A CNC router's welded base has one long member on each side, under the gantry's rail. Positions are from its outer face inward, and from the middle of its length.

- Stands on four legs, 250 wide from the outer face and 150 long, at ±695 and ±1850 mm. Its top lies 100 mm above theirs.
- Carries a rail beam on the first 150 mm of its width, over the full length. The gantry puts up to 4.8 kN on it anywhere; sag between legs under 0.2 mm, without counting on the rail beam.
- Carries a 60 mm wide pad for a table rail, centred at 260 mm, with 7.5 kN beside the front leg.
- Three cross members, 100 mm square, butt against its inner face at -1875, -695 and +1875 mm.
- 5 mm plates close both ends; 3850 mm overall.
- The welded base is stress-relieved in a furnace, then painted.
- 80 a year.

This is a long straight beam with everything welded to it, so a sawn hollow section in S235 does the job without further shaping.

The height of 100 mm follows from legs and top. The width is 300 mm: 150 for the rail beam, and the rest for the table rail's pad, which ends at 290. With an 8 mm wall the second moment is 1.06 x 10⁷ mm⁴. Over the longest leg pitch of 1390 mm, 4.8 kN sags it 4800 x 1390³ / (48 x 210,000 x 1.06 x 10⁷) = 0.12 mm. That meets the limit before the rail beam adds its share.

The length is 3840 mm, which leaves room for the two end plates. These seal the tube, so a 3 mm hole in the underside, 200 mm from one end, lets hot air out during welding and in the furnace.

The model, in build123d:

```python
"""Side beam, the same for either side. x runs along it, y across and z up, from the middle of its length and section, 150 in from the outer face."""

from build123d import *

Z = Vector(0, 0, 1)
VENT, VENT_END = 3, 200  # a hole near one end lets the air out of a closed tube while it is welded and stress-relieved
BASE_L = 3850
CAP = 5
BEAM_L = BASE_L - 2 * CAP
SIDE_BEAM = (300, 100, 8)
HIGH = (Align.CENTER, Align.CENTER, Align.MAX)


def holes(points, out, d, depth):
    """Holes in a face which looks along out; a tapped hole has its thread's diameter."""
    with Locations(*[Plane(p, z_dir=out) for p in points]):
        Cylinder(d / 2, depth, align=HIGH, mode=Mode.SUBTRACT)


def tube(width, height, wall):
    """A hollow section across x."""
    with BuildSketch(Plane.YZ) as section:
        RectangleRounded(width, height, 2 * wall)
        RectangleRounded(width - 2 * wall, height - 2 * wall, wall, mode=Mode.SUBTRACT)
    return section.sketch


def vent(section, length, out):
    """In the wall of a tube that looks along out."""
    width, height, wall = section
    holes([(VENT_END - length / 2, out.Y * width / 2, out.Z * height / 2)], out, VENT, wall)


section = SIDE_BEAM
length = BEAM_L
vented = -Z

with BuildPart() as part:
    extrude(tube(*section), amount=length / 2, both=True)
    vent(section, length, vented)

result = part.part
```
